The arms of our waitress figure are bent steel tubes that carry a tray. They need a skin that looks like a slim sleeve. The skin bears no load. It has to go on after the steel is welded, and a plate at the top and a bar at the far end are wider than the tube.

The tube is 25 mm in diameter. It drops along a vertical axis, bends forward at a centreline radius of 62 mm, and runs on level. Heights are from the level axis. The top plate's underside is at 245.5 mm. A shoulder cap with a 74.2 mm bore fits over the skin from 201.5 mm up. The skin ends 215 mm ahead of the vertical axis, where a hand of 52 mm diameter begins; its 45.6 mm spigot reaches 16 mm into the skin. The robot's flank leaves 40 mm beside the vertical axis.

Design one half, to serve on both arms: 300 a year.

A closed sleeve can't pass the plate and bar, so the skin is split along the plane that holds both axes of the tube. Each half is then an open trough without undercuts. That suits vacuum forming in ABS, which needs only one simple tool and can be bonded and painted. The sides lean 1.5° from the seam for release.

The neighbours set the ends: 74 mm across under the shoulder cap and 52 mm at the wrist. Between them the arm narrows to 66 mm above the elbow, swells to 70 mm in the bend and tapers down the forearm, so it reads as an arm and not as a pipe. Its 37 mm radius at the top clears the flank.

The wall is 2.5 mm, which leaves a 47 mm bore at the wrist for the 45.6 mm spigot. The top stops 0.5 mm under the plate. At the seam each half is 0.09 mm short, which leaves a thin glue line.

CAD program (build123d, mm):

```python
"""Arm shell: the right half (-y) of an arm whose forearm runs along +x from the vertical axis.

Here z counts from the floor, so the level axis lies at z = 862.5. FRONT only means the side toward -y.
"""

import functools
import math
from build123d import *

DRAFT = 1.5  # lean of a formed half from its seam
BUTT = 0.18
ARM_WALL, ARM_R, WRIST_R = 2.5, 37, 26
ARM_TOP, FOREARM_Z, ELBOW_R, WRIST = 1108, 862.5, 62, 215
ELBOW = [(FOREARM_Z + ELBOW_R * (1 - math.sin(math.radians(a))), r, r, 2, ELBOW_R * (1 - math.cos(math.radians(a)))) for a, r in ((0, 33), (22.5, 34), (45, 35), (67.5, 34), (90, 33))]
ARM = [(1125, ARM_R, ARM_R, 2, 0), (1090, ARM_R, ARM_R, 2, 0), (1055, ARM_R, ARM_R, 2, 0), (1000, 36, 36, 2, 0), (952, 34, 34, 2, 0), *ELBOW,
       (FOREARM_Z, 33, 33, 2, 90), (FOREARM_Z, 31, 31, 2, 140), (FOREARM_Z, WRIST_R, WRIST_R, 2, WRIST - 20), (FOREARM_Z, WRIST_R, WRIST_R, 2, WRIST), (FOREARM_Z, WRIST_R, WRIST_R, 2, WRIST + 15)]
FRONT = -1


def row_at(rows, t):
    """The sizes t rows along, on a smooth curve through the rows."""
    rows = [(*row, 0)[:5] for row in rows]
    step = lambda k: math.dist(rows[k], rows[k + 1])
    rate = lambda k: [(b - a) / step(k) for a, b in zip(rows[k], rows[k + 1])]

    def slope(k):
        before, after = max(k - 1, 0), min(k, len(rows) - 2)
        return [(p * step(after) + q * step(before)) / (step(before) + step(after)) for p, q in zip(rate(before), rate(after))]

    k = min(max(int(t), 0), len(rows) - 2)
    u, h = t - k, step(k)
    return [(1 + 2 * u) * (1 - u) ** 2 * a + u * (1 - u) ** 2 * h * p + u * u * (3 - 2 * u) * b + u * u * (u - 1) * h * q
            for a, b, p, q in zip(rows[k], rows[k + 1], slope(k), slope(k + 1))]


def ring(rows, side, t):
    """The half outline t rows along, as a function of the angle from the seam, and the way that the rows run there."""
    z, wide, deep, full, x = row_at(rows, t)
    ahead = row_at(rows, t + 0.001)
    run = Vector(ahead[4] - x, 0, ahead[0] - z).normalized()

    def point(angle):
        c, s = math.cos(angle), math.sin(angle)
        r = (abs(c) ** full + max(s, 0) ** full) ** (-1 / full)
        across = r * c * (wide - math.tan(math.radians(DRAFT)) * deep * r * s)
        return Vector(x + run.Z * across, side * deep * r * s, z - run.X * across)

    return point, run, Vector(x, 0, z)


def skin(rows, side, t, angles, wall=0):
    """Points that lie a wall's thickness under the surface, each with its outward normal."""
    (point, _, centre), (before, _, _), (after, _, _) = (ring(rows, side, t + d) for d in (0, -0.01, 0.01))
    found = []
    for a in angles:
        normal = (point(a + 0.001) - point(a - 0.001)).cross(after(a) - before(a)).normalized()
        normal *= math.copysign(1, normal.dot(point(a) - centre))
        found.append((point(a) - normal * wall, normal))
    return found


@functools.cache
def lofted(rows, side, wall):
    turns = [k * math.pi / 32 for k in range(-3, 36)]
    last, wires = len(rows) - 1, []
    for t in (k / 3 for k in range(3 * last + 1)):
        points = [p for p, _ in skin(rows, side, t, turns, wall)]
        if t in (0, last):
            _, run, centre = ring(rows, side, t)
            points = [p - run * run.dot(p - centre) for p in points]
        wires.append(Wire([Edge.make_spline(points, parameters=turns), Edge.make_line(points[-1], points[0])]))
    return Solid.make_loft(wires)


def hull(rows, side, wall=0):
    """The solid half body on that side of y = 0, a wall's thickness under the skin. It runs on a little past its seam."""
    return lofted(tuple(rows), side, wall)


def zone(x0, x1, y0, y1, z0, z1):
    """A box between those planes."""
    return Solid.make_box(abs(x1 - x0), abs(y1 - y0), abs(z1 - z0), Plane((min(x0, x1), min(y0, y1), min(z0, z1))))


side = FRONT

with BuildPart() as half:
    add(hull(ARM, side))
    add(zone(-100, WRIST, side * BUTT / 2, side * 100, 0, ARM_TOP - 0.5), mode=Mode.INTERSECT)
    add(hull(ARM, side, ARM_WALL), mode=Mode.SUBTRACT)

result = half.part
```
